This beam joins the two wheels of a swivelling bogie and carries half of a pallet vehicle. The datum is the swivel's axis.

The wheel boxes are 126 wide, with their middles 410 to each side. They are screwed up to pads under the beam, and the screw heads leave 188 free between them, fore and aft. From the pads to the slewing ring there are 76 mm, for the beam and a 16 mm ring plate, 290 outside and 190 inside.

The ring's twelve M12 screws lie on a 260 circle, the first 15° off the beam's length. They are driven from below and have 18 mm heads. Three cables of up to 10 mm and an earth wire, 38 off the axis, rise through the middle while the bogie swings 35° each way. The earth wire starts at an M6 screw under the beam.

When a pallet is handed over on a straight, one wheel takes 14.8 kN and the other 1.3 kN. Make 200 a year.

A closed tube suits a beam that is bent by its wheels and twisted by the drive, and it needs only sawing and drilling. I take 160 x 60 x 8, 946 long, so that its ends finish flush with the wheel boxes. It leaves 14 mm beside the screw heads on each side for welds, and it fills the height under the ring plate.

A 100 mm hole through both walls lets the cables pass. It is also the weakest place. The moment there is about (14.8 + 1.3)/2 kN × 0.28 m = 2.25 kN m, on 21 cm³, or 107 MPa without help from the ring plate. S355 leaves a factor of three.

Four of the ring screws lie over the tube. Holes of 22 through both walls, 126 along and 34 across from the axis, let their heads and the key through. The M6 earth thread sits in the lower wall, 110 from the axis.

CAD program (FreeCAD, mm):

```python
"""Cross link."""

import math
import FreeCAD as App
import Part
from FreeCAD import Vector

GAUGE = 820
BOX_GAP = 96
CHEEK_T = 15
BOX_W = BOX_GAP + 2 * CHEEK_T
LINK_W, LINK_H, LINK_WALL, LINK_HOLE = 160, 60, 8, 100
LINK_ACCESS, LINK_EARTH_X = 22, 110  # holes for the ring screws that lie over the link; the earth screw under it
RING_INNER_PCD = 260
RING_SCREWS = 12
Z = Vector(0, 0, 1)


def holes(d, depth, way, points):
    """Round holes that enter at the points and run along way."""
    return [Part.makeCylinder(d / 2, depth, Vector(*p), way) for p in points]


def circle_of(d, count, start=0.0):
    return [(d / 2 * math.cos(a), d / 2 * math.sin(a)) for a in (math.radians(start + k * 360 / count) for k in range(count))]


def rounded_bar(length, w, h, r):
    """Bar along x, centred on the origin, with its long edges rounded."""
    bar = Part.makeBox(length, w, h, Vector(-length / 2, -w / 2, -h / 2))
    return bar.makeFillet(r, [e for e in bar.Edges if e.BoundBox.XLength > length / 2])


def box_section(length, w, h, wall):
    """Hollow section along x, EN 10219."""
    outer = rounded_bar(length, w, h, 2 * wall)
    return outer.cut(rounded_bar(length, w - 2 * wall, h - 2 * wall, wall))


link = box_section(GAUGE + BOX_W, LINK_W, LINK_H, LINK_WALL)
cuts = holes(LINK_HOLE, LINK_H, Z, [(0, 0, -LINK_H / 2)])  # cable way on the swivel's axis
cuts += holes(LINK_ACCESS, LINK_H, Z, [(x, y, -LINK_H / 2) for x, y in circle_of(RING_INNER_PCD, RING_SCREWS, 15) if abs(y) < LINK_W / 2])
cuts += holes(6, LINK_WALL, Z, [(LINK_EARTH_X, 0, -LINK_H / 2)])  # M6, earth screw, with a bare patch round it

result = link.cut(cuts)
Part.show(result)
```
